Requirements for the housing round a vacuum's 6 litre dust bag, inside the round front of a cleaning robot:
- Datum: top of a steel floor plate, on the axis of the round shell; y points to the rear.
- Shell inside: radius 189 mm at the floor, 184 mm at 149 mm height. Other neighbours stand at y −160 and y 11. From 168 to 182 mm height, a soft spill tray reaches forward to y −2; it lifts off.
- Above 155 mm it passes a ring of 146 mm radius; the mouth's cover must come out through one of 129 mm higher up.
- Mouth at height 196 mm for a hand-fitted cover: 120 mm radius outside, cut flat at y −6.
- Soft inlet elbow, 36 mm outside, through the rear wall at x 0, height 120 mm.
- Filter on the floor, 100 mm diameter, 24 mm high, at x 58, y −68.
- M4 nuts in the floor: radius 179 mm at ±40° and ±85° from the front; x ±42 and ±126 at y 4.5; x ±42 at y −150.
- Foam seal, 3 mm, to be pressed to 2 mm.
- Suction inside: 0.1 bar.

Suction is the load that shapes this part. The rear wall is about 344 mm wide and 147 mm high, so 0.1 bar pushes it inward with some 500 N. A flat 2.5 mm wall would be soft there. Upright flutes, 13 mm wide and 8 mm deep, stiffen it: four at the rear, and two slightly deeper ones in the short front wall. Each flute stands over a floor screw, which gives the driver a straight way down. The spill tray covers the four at the rear, so it comes off first.

It is moulded in ABS, with the walls tapered by one degree. The lower room fills the shell up to 149 mm. Then it steps in to a narrower neck, which passes the ring and ends in the D-shaped mouth. The inlet lies across the draw, so it takes one slide; its tapered bore squeezes the elbow.

Ten small feet under the rim, 2 mm high, land on the floor plate. They set the foam's squeeze, however hard the screws are driven.

The part in build123d (millimetres):

```python
"""Dust chamber, drawn in its place in the robot: the brief's datum lies at y -52, z 316."""

import math
from build123d import *

NOSE_Y = -52  # centre of the round front
WALL, THIN = 3, 2.5  # walls of large and small mouldings
SHEET = 2
SHELF_Z = 259
FLOOR_POST = 55
FLOOR_Z = SHELF_Z + FLOOR_POST
FLOOR_TOP = FLOOR_Z + SHEET
DUCT_D = 35
INLET_Z = 436
CHAMBER_R, CHAMBER_FRONT, CHAMBER_REAR, CHAMBER_STEP, NECK_R, CHAMBER_TOP = 172, -205, -46, 465, 120, 512
CHAMBER_LUG_R, CHAMBER_LUG_ANGLES = 179, (-85, -40, 40, 85)
FLUTE_D, REAR_FLUTES, FRONT_FLUTES = 13, (42, 126), (42,)  # they stiffen the flat walls, and each has a screw at its foot
GASKET_GAP = 2
CUT = Mode.SUBTRACT
SIDES = (1, -1)


def sin(angle):
    return math.sin(math.radians(angle))


def cos(angle):
    return math.cos(math.radians(angle))


def tan(angle):
    return math.tan(math.radians(angle))


def level(z):
    return Plane.XY.offset(z)


def facing(origin, normal, x_dir=(1, 0, 0)):
    return Plane(origin=origin, x_dir=x_dir, z_dir=normal)


def on_nose(r, angle):
    return (r * sin(angle), NOSE_Y - r * cos(angle))


def mirrored(points):
    return [(s * x, y) for x, y in points for s in SIDES]


CHAMBER_LUGS = [on_nose(CHAMBER_LUG_R, a) for a in CHAMBER_LUG_ANGLES]
FLUTES = mirrored([(x, CHAMBER_REAR - 1.5) for x in REAR_FLUTES] + [(x, CHAMBER_FRONT + 3) for x in FRONT_FLUTES])
CHAMBER_SCREWS = CHAMBER_LUGS + FLUTES


def top_edges(part, plane):
    return max(part.faces().filter_by(GeomType.PLANE), key=lambda f: f.normal_at().dot(plane.z_dir) * 1000 + plane.to_local_coords(f.center()).Z).edges()


def turned(*points):
    """A solid of revolution about z through (radius, z) points."""
    with BuildPart() as body:
        with BuildSketch(Plane.XZ):
            Polygon(*points, align=None)
        revolve(axis=Axis.Z)
    return body.part


def chamber_plan(r, inset=0):
    with BuildSketch() as plan:
        with Locations((0, NOSE_Y)):
            Circle(r - inset)
        with Locations((0, (CHAMBER_FRONT + CHAMBER_REAR) / 2)):
            Rectangle(2 * r + 20, CHAMBER_REAR - CHAMBER_FRONT - 2 * inset, mode=Mode.INTERSECT)
        fillet([v for v in plan.vertices() if abs(v.Y - CHAMBER_REAR + inset) < 0.01 or abs(v.Y - CHAMBER_FRONT - inset) < 0.01], 22 - inset)
    return plan.sketch


CHAMBER_Z = FLOOR_TOP + GASKET_GAP


def neck_plan(inset):
    with BuildSketch() as plan:
        with Locations((0, NOSE_Y)):
            Circle(NECK_R - inset)
        with Locations((0, CHAMBER_REAR - 12 - inset)):
            Rectangle(3 * NECK_R, 2 * NECK_R, align=(Align.CENTER, Align.MAX), mode=Mode.INTERSECT)
        fillet(plan.vertices().group_by(Axis.Y)[-1], 20 - inset)
    return plan.sketch


def flute_plans(inset):
    with BuildSketch() as plans:
        with Locations(*[(x, y + math.copysign(5, y - CHAMBER_FRONT - 10)) for x, y in FLUTES]):
            SlotCenterToCenter(10, FLUTE_D + 2 * inset, rotation=90)
    return plans.sketch.faces().sort_by(lambda f: (round(f.center().Y), round(f.center().X)))


def chamber_body(inset, foot, step, top):
    """A wide, fluted room with a narrower mouth on it, both tapered by a degree."""
    with BuildPart() as body:
        loft([level(z) * chamber_plan(CHAMBER_R, inset + (z - CHAMBER_Z) * tan(1)) for z in (foot, step)], ruled=True)
        fillet(top_edges(body, Plane.XY), 4)
        for ends in zip(*[[level(z) * plan for plan in flute_plans(inset + (z - CHAMBER_Z) * tan(0.6))] for z in (foot, step + 1)]):
            loft(ends, ruled=True, mode=CUT)
        loft([level(z) * neck_plan(inset + (z - CHAMBER_TOP) * tan(1)) for z in (step, top)], ruled=True)
    return body.part


def chamber_rim():
    with BuildSketch() as rim:
        add(chamber_plan(CHAMBER_R, -3))
        for at, angle in zip(CHAMBER_LUGS, CHAMBER_LUG_ANGLES):
            with Locations(Location((*at, 0), angle)):
                Circle(5.8)
                Rectangle(11.6, 7, align=(Align.CENTER, Align.MIN))
        with Locations(*FLUTES):
            Circle(5.8)
        with Locations(*CHAMBER_SCREWS):
            Circle(2.7, mode=CUT)
    return rim.sketch


def inlet_hole():
    return facing((0, CHAMBER_REAR, INLET_Z), (0, 1, 0)) * turned((0, -14), (DUCT_D / 2 - 0.3, -14), (DUCT_D / 2 + 0.5, 2), (0, 2))


with BuildPart() as chamber:
    add(chamber_body(0, CHAMBER_Z, CHAMBER_STEP, CHAMBER_TOP))
    extrude(level(CHAMBER_Z) * chamber_rim(), amount=WALL)
    with Locations(*[(x, y, FLOOR_TOP) for x, y in CHAMBER_SCREWS]):  # feet, which set the gasket's squeeze
        add(turned((2.75, 0), (5.4, 0), (5.5, GASKET_GAP), (2.7, GASKET_GAP)))
    add([chamber_body(THIN, FLOOR_Z, CHAMBER_STEP - THIN, CHAMBER_TOP + 5), inlet_hole()], mode=CUT)

result = chamber.part
```
